- Holds the elbow's upright spindle in the forearm of a load manipulator.
- Datum: the forearm's centreline, heights upward.
- Forearm: square steel tube, 110 mm, wall 6 mm; the sleeve passes through top and bottom.
- Spindle: 70 mm in its bearings, pressed in from below and fast for good. It may be thicker inside the sleeve, and ends in a shoulder that bears on the sleeve from beneath.
- The lower bearing's inner ring rests on the sleeve's top end at +112.
- A lip seal with a 90 mm bore runs on the sleeve from +100 to +110.
- A fixed brake disc with a 96 mm hole surrounds it just below the seal.
- Bending at the elbow: about 8 kNm.
- 150 a year.

Seal and bearing fix the outside at 90 mm and the top end at +112. Inside, the spindle needs a long grip to pass on 8 kNm, so the press seat is 72 mm in diameter and 122 mm long. It spans the whole depth of the forearm. At 72 mm it also lets the spindle's 70 mm bearing seats slide through from below unharmed. Above the seat the bore opens to 74 mm, which leaves less to hone.

The sleeve is 175 mm long and ends 8 mm under the forearm, where that ledge takes a fillet weld. The spindle's shoulder bears on the end face.

It is turned from thick tube in structural steel S355, which welds readily to the forearm. Welding pulls the bore out of round, so the seat is honed to size afterwards.

The model, in build123d:

```python
"""Forearm sleeve. The forearm's centreline, the datum for heights, lies here at z = -240."""

from build123d import *

SEAL_ROOM = 12
ELBOW_BOTTOM = -140
ELBOW_SEAT = 72
ELBOW_SEAT_L = 122
SLEEVE_D = 90
FOREARM_Z = -240
FOREARM_SIDE = 110
SLEEVE_TOP, SLEEVE_BOTTOM = ELBOW_BOTTOM + SEAL_ROOM, FOREARM_Z - FOREARM_SIDE / 2 - 8


def half_section(*corners):
    """Half of a turned piece through corners (diameter, z); (diameter, z, c) chamfers that corner."""
    points, path = [Vector(c[0] / 2, c[1]) for c in corners], []
    for k, corner in enumerate(corners):
        beside = (points[k - 1], points[(k + 1) % len(points)])
        path += [points[k] + (p - points[k]).normalized() * corner[2] for p in beside] if len(corner) > 2 else [points[k]]
    with BuildSketch(Plane.XZ) as sketch:
        Polygon(*path, align=None)
    return sketch.sketch


seat, mouth = SLEEVE_BOTTOM + ELBOW_SEAT_L, ELBOW_SEAT + 2
with BuildPart() as part:
    revolve(half_section((ELBOW_SEAT, SLEEVE_BOTTOM, 1), (SLEEVE_D, SLEEVE_BOTTOM, 0.5), (SLEEVE_D, SLEEVE_TOP, 1), (mouth, SLEEVE_TOP, 0.5), (mouth, seat), (ELBOW_SEAT, seat)), Axis.Z)

result = part.part
```
